- Shroud over the single blade of a robotic mower. It keeps clippings in and feet out, and lets grass in from the front.
- Datum: the blade's axis and underside.
- Blade circle 280 mm; a 300 mm blade must clear too. Above it spins a disc of 148 mm radius, its top at 14.5 mm.
- Motor cup: flat face at 22 mm; 30 mm spigot; four M5 screws on a 52 mm circle, at 45 degrees to the line of travel, in 7 mm steel sleeves; their button heads, 2.75 mm high, lie under the ceiling.
- Bellows: flange 68 mm in bore and 1.2 mm thick, squeezed to 1 under the cup; folds out to radius 55.
- At the highest cut the chassis lies at 36 mm, with two screw heads down to 31.5 mm, 65 aside and 127 ahead.
- At the lowest cut the ground lies 20 mm below.
- Front wheels sweep 78 mm round points 102 aside, 262 ahead.
- Wet grass, stones, knocks. 15,000 yearly.

The ceiling lies at 18 mm, only 3.5 mm above the spinning disc, so little grass can pack between them. The motor's screw heads leave only 0.75 mm over the disc, so they must be button heads: a socket head, 5 mm high, would strike it. Farther out, a knock must not bend the ceiling through its 3.5 mm onto the disc, which makes stiffness the main task. The 3 mm shell has 24 radial ribs on top, 12 mm high, running out from a ring of 58 mm radius. They stay 3 mm under the chassis and fall off toward the rim, where the screw heads hang.

The walls flare to 378 mm over the rim. The rim reaches 6 mm below the blade and keeps about 13 mm off the ground at the lowest cut.

At the front the rim rises to let standing grass in. Eight hollow ribs at a pitch of 36 mm guard that opening. Their tips are 4.8 mm wide, which leaves gaps of 31 mm.

A pad 1 mm high centres the bellows' flange and limits its squeeze. Two small holes drain the ring. PP-GF30, injection moulded, is tough, takes up no water, and lets clippings be brushed off.

CAD program (CadQuery, mm):

```python
"""Deck."""

import math
import cadquery as cq

WALL = 3
DRAFT = 1
DECK = [(153, 153, 152), (153, -20, 300), (126, -262)]
DECK_EDGE = [(0, -216, 70), (62, -186, 80), (102, -172, 70), (152, -190, 10), (205, -150), (205, 205)]
DECK_Z, DECK_RIM_Z = 18, -6
COMB = [(18, -203, -150, -195, -166), (54, -190, -143, -174, -158), (90, -175, -123, -160, -142), (126, -177, -104, -165, -122)]  # x; root from, to; tip from, to
COMB_W = 18
SKIDS, SKID_H = [(-85, 85, 100, 200), (150, 200, -100, 100), (-200, -150, -100, 100)], 0.8  # where the rim's foot stands proud
DECK_RIBS, DECK_RING_R, DECK_RIB_H, DECK_RIB_END = 24, 58, 12, (146, 7)  # on top: they keep the deck off the disc when it is knocked
DECK_DRAIN_R, DECK_SLEEVE = 52, (5.3, 7, 7)  # steel sleeves bear the clamping force of the motor's screws
BLADE_MOTOR_PCD = 52
CUP_Z = (DECK_Z + WALL + 1, 140)
DECK_PAD_R = 33.5


def lean(degrees):
    return math.tan(math.radians(degrees))


def both(points):
    """Points of the left side and their twins on the right."""
    return [(s * p[0], *p[1:]) for p in points for s in ((1, -1) if p[0] else (1,))]


def symmetric(half):
    """A whole outline from its left half."""
    return [*half, *((-p[0], *p[1:]) for p in reversed(half) if p[0])]


def rectangle(x0, x1, y0, y1, r=0):
    return [(x0, y0, r), (x1, y0, r), (x1, y1, r), (x0, y1, r)]


def outline(corners, grow=0.0):
    """A closed line through corners (x, y, radius), moved outward by grow."""
    if sum(a[0] * b[1] - a[1] * b[0] for a, b in zip(corners, [*corners[1:], corners[0]])) < 0:
        corners = corners[::-1]
    spots, bends = [cq.Vector(c[0], c[1], 0) for c in corners], []
    for k, corner in enumerate(corners):
        come, go = (spots[k] - spots[k - 1]).normalized(), (spots[(k + 1) % len(spots)] - spots[k]).normalized()
        turn = math.atan2(come.cross(go).z, come.dot(go))
        out = cq.Vector((come + go).y, -(come + go).x, 0).normalized()
        tip = spots[k] + out * (grow / math.cos(turn / 2))
        r = max(corner[2] + grow * math.copysign(1, turn), 0.3) if len(corner) > 2 and corner[2] else 0
        reach = r * math.tan(abs(turn) / 2)
        bends.append((tip - come * reach, tip - out * math.copysign(r / math.cos(turn / 2) - r, turn), tip + go * reach, r))
    edges = []
    for (start, middle, end, r), following in zip(bends, [*bends[1:], bends[0]]):
        edges += [cq.Edge.makeThreePointArc(start, middle, end)] if r else []
        edges.append(cq.Edge.makeLine(end, following[0]))
    return cq.Wire.assembleEdges(edges)


def loft(levels):
    """A solid with straight walls through levels (z, corners, grow)."""
    wires = [outline(corners, grow).moved(cq.Location(cq.Vector(0, 0, z))) for z, corners, grow in levels]
    return cq.Solid.makeLoft(wires, True)


def stack(corners, *levels):
    """An outline lofted through levels (z, grow)."""
    return cq.Workplane(obj=loft([(z, corners, grow) for z, grow in levels]))


def drafted(corners, root, tip, draft=DRAFT, grow=0.0):
    """An outline that stands at height root and narrows toward tip."""
    return stack(corners, (root, grow), (tip, grow - abs(tip - root) * lean(draft)))


def rib(a, b, tip, root, t=1.6):
    """A wall from a to b, t thick at its free edge."""
    a, b = cq.Vector(*a), cq.Vector(*b)
    side = cq.Vector(-(b - a).y, (b - a).x, 0).normalized() * (t / 2)
    return drafted([(p.x, p.y) for p in (a - side, b - side, b + side, a + side)], tip, root, -0.6)


def under(line):
    """All that lies below a line (y, z) of the side view."""
    profile = [*line, (line[-1][0], -100), (line[0][0], -100)]
    return cq.Workplane("YZ", origin=(-400, 0, 0)).polyline(profile).close().extrude(800)


def deck_form(t):
    """The room under the deck, grown by t."""
    return stack(symmetric(DECK), (DECK_RIM_Z - 2, 31.3 + 1.5 * t), (DECK_Z - 4 + 0.5 * t, 6 + 0.95 * t), (DECK_Z + t, 0.4 * t))


def comb(t):
    """The eight ribs ahead of the blade, moved in by t."""
    ribs = []
    for x, y0, y1, tip0, tip1 in both(COMB):
        slant, w = abs(x) / 18, COMB_W / 2
        near, far = (y1 - slant, y1 + slant) if x > 0 else (y1 + slant, y1 - slant)
        root, tip = [(x - w, y0, 8), (x + w, y0, 8), (x + w, far, 3), (x - w, near, 3)], rectangle(x - 2.4, x + 2.4, tip0, tip1, 1.5)
        tip_z = DECK_RIM_Z + 2 + 1.6 * t
        ribs.append(loft([(tip_z, tip, -0.62 * t), (DECK_Z, root, -t), (DECK_Z + (WALL + 1 if t else 1), root, 0.2 - t)]))
    return cq.Workplane().newObject(ribs)


def deck_underside():
    return under([(-300, DECK_RIM_Z + 34), (-105, DECK_RIM_Z), (300, DECK_RIM_Z)])


top = DECK_Z + WALL
deck = (
    deck_form(WALL)
    .union(stack(symmetric(DECK), (DECK_RIM_Z - 1, 36), (DECK_RIM_Z + 2.5, 35.8)))  # lip round the rim
    .cut(deck_form(0))
    .cut(deck_underside())
    .intersect(drafted(symmetric(DECK_EDGE), -10, 30, 0.6))
)

foot = drafted(symmetric(DECK), DECK_RIM_Z + 0.5, DECK_RIM_Z - SKID_H, 10, 35).cut(
    drafted(symmetric(DECK), DECK_RIM_Z + 1, DECK_RIM_Z - 2, -10, 30)
)
for span in SKIDS:
    deck = deck.union(foot.intersect(drafted(rectangle(*span), DECK_RIM_Z + 1, DECK_RIM_Z - 2, 30)))

deck = deck.union(comb(0)).cut(comb(2.2))

pad = cq.Workplane("XY", origin=(0, 0, top - 1)).circle(DECK_PAD_R).extrude(CUP_Z[0] - top + 1)
ring = (
    cq.Workplane("XZ")
    .polyline([(DECK_RING_R - 1.3, top - 1), (DECK_RING_R + 1.3, top - 1), (DECK_RING_R + 1.1, top + DECK_RIB_H), (DECK_RING_R - 1.1, top + DECK_RIB_H)])
    .close()
    .revolve(360, (0, 0, 0), (0, 1, 0))
)
deck = deck.union(pad).union(ring)

end, low = DECK_RIB_END
spoke = rib((0, DECK_RING_R), (0, end), top + DECK_RIB_H, top - 1).intersect(
    under([(0, top + DECK_RIB_H + 1), (end - 42, top + DECK_RIB_H + 1), (end + 1, top + low)])
).val()
deck = deck.union(
    cq.Workplane().polarArray(0, 180 / DECK_RIBS, 360, DECK_RIBS).eachpoint(lambda loc: spoke.moved(loc))
)


def at_rib_foot(edge):
    """Whether an edge lies where the ring or a rib meets the deck."""
    p = edge.positionAt(0.5)
    return abs(p.z - top) < 0.01 and DECK_RING_R - 2 < math.hypot(p.x, p.y) < end + 4


deck = deck.edges().filter(at_rib_foot).fillet(1)

floor = cq.Workplane("XY", origin=(0, 0, DECK_Z - 1))
deck = deck.cut(floor.circle(30.2 / 2).extrude(WALL + 3))
deck = deck.cut(floor.polarArray(BLADE_MOTOR_PCD / 2, 45, 360, 4).circle((DECK_SLEEVE[1] + 0.1) / 2).extrude(WALL + 3))
deck = deck.cut(floor.pushPoints([(0, DECK_DRAIN_R), (0, -DECK_DRAIN_R)]).circle(2).extrude(WALL + 2))  # rain runs out of the ring

result = deck
```
